- Trunk and legs of a toy robot that swings 105° out of a car. One each in 200,000 cars a year.
- Datum: robot upright, facing -x; hip axis at x -1, z 59.5; y from the centre line.
- The hip's 2 mm pin runs through a tower 26 mm wide, and the legs straddle it.
- Hip rod: 2.5 mm thick, with a 4.65 mm eye at x -10.4, z 55.3, y -18.9 to -21.4. Its foot, at x 54.5, z 42, runs 16.5 mm toward +x to lay the robot down. The rod pushes the robot up and pulls it down with up to 11 N.
- Upright, two stops at x -5.8, z 45 to 47, y ±(13.3 to 15.8) take 15 N each when a child pulls the head back.
- Forearms turn on 2 mm pins at x -14.5, z 87.2, with inner faces at y ±21.35.
- The back panel meets it at x -4.4, and is held by three 2.3 x 6 mm tapping screws at y ±11, z 99 and at y 0, z 82.
- A chest plate has two 3 mm pegs at y ±11.7, z 106.5, on the face x -12.
- It passes through a roof opening 59.6 mm wide.

The torso is both the figure that the child sees and a lever, so I put the working features in the same ABS moulding. Its front is a stack of bevelled plates, cored from behind to 1.3 mm at the front and 1.6 mm at most sides. The arms' inner walls stay 3.4 mm thick, to carry the elbow lugs. Rooms behind the lower belly, the collars and the hip guards leave mostly 1.3 to 1.8 mm: without them these would be 3 mm thick or more, and would show sink marks. At 57.2 mm across the shoulders it passes the opening.

Two legs, 2.5 mm thick, stand 0.3 mm clear of the tower. The hip pin is pressed into them and turns in the tower. They run down to heels that meet the stops. With 15 N on a heel, the narrow part above it sees about 5 MPa. The legs' roots decide more. The same load bends each with about 185 N mm. A leg that ended at the hips' 1.6 mm floor would join them over only 4.2 x 2.5 mm: that would make about 25 MPa at a sharp corner, in ABS that yields at about 40 MPa. So each leg runs on up inside the hips to their top wall at z 75, as two ribs 0.8 mm thick, in line with its faces and as deep as the room. Together with 7 mm of the hips' 1.3 mm front wall, the ribs see about 11 MPa of tension at the front and 24 MPa of compression at the back. A single rib as thick as the leg would show a sink mark in that wall. A 2 mm radius eases the corner where the leg's front edge meets the hips' bevel; one of 0.6 mm would fill only 0.05 mm of so open a corner.

The rod's peg stands on the left leg, 10.3 mm from the hip. It is 4.4 mm thick on a 5.8 mm shoulder and 0.3 mm longer than the rod is thick. A washer-head screw then caps it without clamping the rod.

Three bosses take the back's screws from behind. The elbow lugs have 2.2 mm holes, in which the forearms' pins turn.

The part in CadQuery (millimetres):

```python
"""Torso."""

import math
import cadquery as cq

X, Y, Z = cq.Vector(1, 0, 0), cq.Vector(0, 1, 0), cq.Vector(0, 0, 1)
SIDES = (-1, 1)
THIN = 1.3
GLUE = 0.05
DRAFT, SLIGHT = 1, 0.6  # degrees, on walls and on ribs and core pins
PIN_PRESS = 1.98
PIN_RUN = 2.2
SCREW_L = 6
PILOT = 1.84
BOSS = 5
PEG = 4.4
HIP, SWING = (-1, 59.5), 105
TORSO_X = -4.4
ELBOW = (-14.5, 87.2)
CHEST = [(0, 112), (9, 112), (12, 115.5), (20, 115.5), (21.5, 112), (21.5, 97), (17, 93), (6, 93), (0, 95)]
ABDOMEN = [(0, 98), (17, 98), (15, 89), (10.5, 84), (8.5, 73), (0, 73)]
BELLY = [(0, 87), (10, 87), (9.5, 84), (5.5, 79.5), (6.5, 77), (3, 72.5), (0, 72.5)]
HIPS = [(0, 77), (8, 75), (14, 77), (21, 77), (23.5, 73), (21, 66.5), (12, 66), (0, 66.5)]
SHOULDER = [(19, 114.5), (26.5, 114.5), (28.6, 112.5), (28.6, 102), (19, 102)]
NECK = [(0, 112.4), (5.6, 113), (9.6, 117), (12.6, 117), (12.6, 111), (0, 111)]
COLLAR = [(11.5, 108), (12.5, 117.5), (19, 117), (19.5, 108)]
UPPER_ARM = [(18.5, 104), (26.5, 104), (26.8, 91), (25.3, 85), (18.5, 85)]
CHEST_X, CHEST_PEG = -12, (11.7, 106.5)
BACK_SCREWS = [(-11, 99), (11, 99), (0, 82)]
LUG_Y = 13.3
LUG_W = 2.5
ELBOW_Y = 21
LEVER_ANGLE, HEEL_X, HEEL_Z = 204, -5.8, (44.8, 46.8)  # where the hip rod's peg stands round the hip; the heels that stop the robot upright
STROKE = 16.5
ROD_Y = -18.9
ROD_W = 2.5
ROD_FOOT = (54.5, 42)


def top(z):
    """Sketch plane seen from above: (x, y); it grows upward."""
    return cq.Plane.named("XY", (0, 0, z))


def side(y):
    """Sketch plane seen from the car's left: (x, z); it grows toward -y."""
    return cq.Plane.named("XZ", (0, y, 0))


def front(x):
    """Sketch plane across the car: (y, z); it grows toward the tail."""
    return cq.Plane.named("YZ", (x, 0, 0))


def rect(u0, u1, v0, v1):
    return [(u0, v0), (u1, v0), (u1, v1), (u0, v1)]


def flipped(points):
    return [(-p[0], *p[1:]) for p in points]


def both(points):
    """A whole outline from its half."""
    return list(points) + flipped([p for p in points if p[0]])[::-1]


def polar(centre, radius, angle):
    return centre[0] + radius * math.cos(math.radians(angle)), centre[1] + radius * math.sin(math.radians(angle))


def grown(points, by):
    """The outline moved outward. A third number is a corner's radius."""
    turn = math.copysign(1, sum(a[0] * b[1] - b[0] * a[1] for a, b in zip(points, points[1:] + points[:1])))
    out = []
    for a, p, b in zip(points[-1:] + points[:-1], points, points[1:] + points[:1]):
        at = cq.Vector(*p[:2])
        u, v = (at - cq.Vector(*a[:2])).normalized(), (cq.Vector(*b[:2]) - at).normalized()
        moved = at + (u + v).cross(Z) * (turn * by / (1 + u.dot(v)))
        out.append((moved.x, moved.y, *(max(r + by * math.copysign(1, turn * u.cross(v).z), 0.05) for r in p[2:])))
    return out


def contour(plane, points, offset=0):
    """A closed wire of lines, with an arc at each corner that has a radius."""
    bends = []
    for a, p, b in zip(points[-1:] + points[:-1], points, points[1:] + points[:1]):
        at, r = cq.Vector(*p[:2]), p[2] if len(p) > 2 else 0
        if not r:
            bends.append([at])
            continue
        u, v = (cq.Vector(*a[:2]) - at).normalized(), (cq.Vector(*b[:2]) - at).normalized()
        half = u.getAngle(v) / 2
        bends.append([at + u * (r / math.tan(half)), at + (u + v).normalized() * (r / math.sin(half) - r), at + v * (r / math.tan(half))])
    start = bends[0][0]
    outline = cq.Workplane(plane).workplane(offset=offset).moveTo(start.x, start.y)
    for here, after in zip(bends, bends[1:] + bends[:1]):
        if len(here) > 1:
            outline = outline.threePointArc((here[1].x, here[1].y), (here[2].x, here[2].y))
        if (here[-1] - after[0]).Length > 1e-5:
            outline = outline.lineTo(after[0].x, after[0].y)
    return outline.wire().val()


def tiers(plane, *levels):
    """A solid through outlines at several heights over the plane: (height, outline), ..."""
    return cq.Solid.makeLoft([contour(plane, points, h) for h, points in levels], True)


def prism(plane, points, height, draft=0):
    """An outline extruded from the plane; it narrows by the draft as it goes."""
    if not draft:
        return cq.Solid.extrudeLinear(contour(plane, points), [], plane.zDir * height)
    return tiers(plane, (0, points), (height, grown(points, -abs(height) * math.tan(math.radians(draft)))))


def rod(at, way, d, length, draft=0):
    """A round bar from a point along a direction; it narrows by the draft as it goes."""
    at = cq.Vector(at)
    if not draft:
        return cq.Solid.makeCylinder(d / 2, length, at, way)
    return cq.Solid.makeCone(d / 2, d / 2 - length * math.tan(math.radians(draft)), length, at, way)


def pilot(at, way, d, depth):
    """The room of a pilot hole for a tapping screw."""
    return rod(cq.Vector(at) - way * 0.1, way, d, depth + 0.1, SLIGHT)


def press_room(at, way, depth):
    """The hole that a knurled pin is pressed into, from its mouth, and its lead-in."""
    mouth = at - way * 0.2
    return [rod(mouth, way, PIN_PRESS, depth + 0.2), rod(mouth, way, PIN_PRESS + 0.8, 0.7, 35)]


def bevelled(plane, points, height, bevel, slope=1.0):
    """A drafted block whose far edge is bevelled."""
    straight = height - math.copysign(bevel * slope, height)
    lean = abs(straight) * math.tan(math.radians(DRAFT))
    return tiers(plane, (0, points), (straight, grown(points, -lean)), (height, grown(points, -lean - bevel)))


def slot(a, b, width):
    """The outline of a round-ended bar from a to b."""
    a, b = cq.Vector(*a), cq.Vector(*b)
    along = (b - a).normalized() * (width / 2)
    across = Z.cross(along)
    return [(p.x, p.y, width / 2) for p in (a - along - across, b + along - across, b + along + across, a - along + across)]


def hand(points, s):
    """The outline as it is for s = 1, mirrored for s = -1."""
    return list(points) if s > 0 else flipped(points)


def at_y(point, y):
    """A point of the side view, at y."""
    return cq.Vector(point[0], y, point[1])


def group(solids):
    """Several solids on one stack, to be joined or cut together."""
    return cq.Workplane().newObject(solids)


ENDS_OF_STROKE = [(cq.Vector(*HIP) - cq.Vector(*ROD_FOOT) - X * (shut * STROKE), cq.Vector(*polar((0, 0), 1, LEVER_ANGLE + shut * SWING))) for shut in (0, 1)]  # from the rod's foot to the hip, and the lever's direction
LEVER = sum(s * span.Length**2 for s, (span, _) in zip(SIDES, ENDS_OF_STROKE)) / sum(-2 * s * span.dot(way) for s, (span, way) in zip(SIDES, ENDS_OF_STROKE))  # so long that STROKE gives SWING
LEVER_PIN = polar(HIP, LEVER, LEVER_ANGLE)
TORSO_PLATES = [(both(CHEST), CHEST_X, 1.2), (both(ABDOMEN), -10, 1.5), (both(BELLY), -11.8, 1.3), (both(HIPS), -9.2, 1.2),
                *[(hand(outline, s), x, bevel) for s in SIDES for outline, x, bevel in ((SHOULDER, -11, 1), (UPPER_ARM, -10.2, 1.2))]]  # outline, front, bevel


def torso_rooms():
    """What is cored out behind the plates"""
    rooms = [(grown(outline, -THIN - 0.3), x) for outline, x, _ in TORSO_PLATES[:2] + TORSO_PLATES[3:4]]
    rooms += [(both([(0, 85.4), (7.8, 85.4), (4, 80.3), (3.7, 79.4), (4.4, 77.2), (2.1, 74.3), (0, 74.3)]), TORSO_PLATES[2][1]),
              (rect(-6, 6, 70, 77), TORSO_PLATES[3][1]),
              (rect(-14, 14, 94, 99), TORSO_PLATES[1][1])]
    for s in SIDES:
        rooms += [(hand(outline, s), x) for outline, x in (
            ([(17, 112.9), (25.8, 112.9), (27, 111.8), (27, 103.6), (17, 103.6)], -11),
            ([(21.9, 106), (24.9, 106), (25.2, 91), (24, 86.6), (21.9, 86.6)], -10.2),
            ([(13.9, 112), (13.9, 115.8), (17.5, 115.5), (17.5, 112)], -11.2),  # collar
            ([(15.8, 70.1), (18.7, 70.1), (19.9, 71), (19.9, 72.2), (18.7, 73.1), (15.8, 73.1)], -10.6),
            (rect(14.1, 15, 70.7, 72.5), -10.6))]  # hip guard, beside and between the leg's ribs
    return [prism(front(TORSO_X + 0.1), outline, x + THIN - TORSO_X - 0.1, DRAFT) for outline, x in rooms]


base = front(TORSO_X)
torso = cq.Workplane().union(group([bevelled(base, outline, x - TORSO_X, bevel) for outline, x, bevel in TORSO_PLATES]))
torso = torso.union(group([prism(base, both(NECK), -2, DRAFT), *[bevelled(base, hand(COLLAR, s), -11.2 - TORSO_X, 0.9) for s in SIDES]]))
torso = torso.union(group([prism(front(-10.5), hand(rect(22.4, 26.8, z - 0.7, z + 0.7), s), -1.2, 15) for s in SIDES for z in (105, 108.5, 112)]))  # ribs on the shoulder pads
torso = torso.union(group([prism(front(-9.5), hand([(3, 92), (12.5, 94), (9, 88.5), (5, 88.5)], s), -1.4, 20) for s in SIDES]))  # ribs of the abdomen
torso = torso.union(group([prism(front(-8.7), hand(slot((16, 71.6), (18.5, 71.6), 6), s), -2.2, 15) for s in SIDES]))  # hip guards
torso = torso.union(group([bevelled(front(CHEST_X + 0.5), rect(-3.2, 3.2, 107, 109.4), -1.8, 0.6)]))  # the bar over the breastbone
torso = torso.union(group([prism(front(-11.3), both([(0, 85.3), (6, 85.3), (0, 80.5)]), -1.1, 20)]))

for s in SIDES:
    ex, ez = ELBOW
    lug = prism(side(s * 15), [(TORSO_X, ez - 3.6), (ex - 3.2, ez - 3.1, 3), (ex - 3.2, ez + 3.1, 3), (-9, ez + 7.5), (TORSO_X, ez + 8)], -s * 10)
    torso = torso.union(group([lug.intersect(prism(base, hand(rect(ELBOW_Y - 2.7, ELBOW_Y + 0.1, 70, 110), s), -16, SLIGHT))]))
    (hx, hz), (lx, lz) = HIP, LEVER_PIN
    leg = prism(side(s * 10), [(TORSO_X, 67.6), (-9.05, 67.4), (-8.63, 66.7, 2), (-8.8, 62), (lx - 3.1, lz + 3, 3), (lx - 3.1, lz - 1.6, 3), (HEEL_X, HEEL_Z[1] + 0.4), (HEEL_X, HEEL_Z[0]), (HEEL_X + 2.4, HEEL_Z[0]), (hx + 2.3, hz - 2.3, 2.2), (hx + 2.3, hz + 2.3, 2.2)], -s * 10)  # its front edge runs into the hips' bevel with a radius
    section = [(TORSO_X + dx, s * (LUG_Y + LUG_W / 2 + way * (LUG_W / 2 - abs(dx) * 0.012))) for dx, way in ((-12, -1), (0, -1), (8, -1), (8, 1), (0, 1), (-12, 1))]
    torso = torso.union(group([leg.intersect(prism(top(40), section, 35))]))

holes = []
for s in SIDES:
    holes += [rod(at_y(ELBOW, s * (ELBOW_Y - 4)), Y * s, PIN_RUN, 6),
              *press_room(at_y(HIP, s * (LUG_Y + LUG_W - 0.05)), Y * -s, LUG_W + 1),
              rod((CHEST_X - 1, s * CHEST_PEG[0], CHEST_PEG[1]), X, 3 + 2 * GLUE, 3)]
torso = torso.cut(group(holes))
torso = torso.cut(group(torso_rooms()))
torso = torso.union(group([prism(front(-8.5), hand(rect(y, y + 0.8, 67.2, 75.8), s), TORSO_X + 8.5, SLIGHT) for s in SIDES for y in (LUG_Y, LUG_Y + LUG_W - 0.8)]))  # each leg runs on up inside the hips, as two ribs in line with its faces
torso = torso.union(group([rod(at_y(LEVER_PIN, -LUG_Y - 1), Y * -1, 5.8, -ROD_Y - LUG_Y - 1.1), rod(at_y(LEVER_PIN, ROD_Y + 0.1), Y * -1, PEG, ROD_W + 0.3)]))  # the hip rod's peg
torso = torso.union(group([rod((TORSO_X, *at), X * -1, BOSS, TORSO_X - x - 0.6, -DRAFT) for at, x in zip(BACK_SCREWS, (CHEST_X, CHEST_X, -11.8))]))
torso = torso.cut(group([pilot(at_y(LEVER_PIN, ROD_Y - ROD_W - 0.2), Y, PILOT, 7), *[pilot((TORSO_X, *at), X * -1, PILOT, SCREW_L - 0.4) for at in BACK_SCREWS]]))

result = torso
```
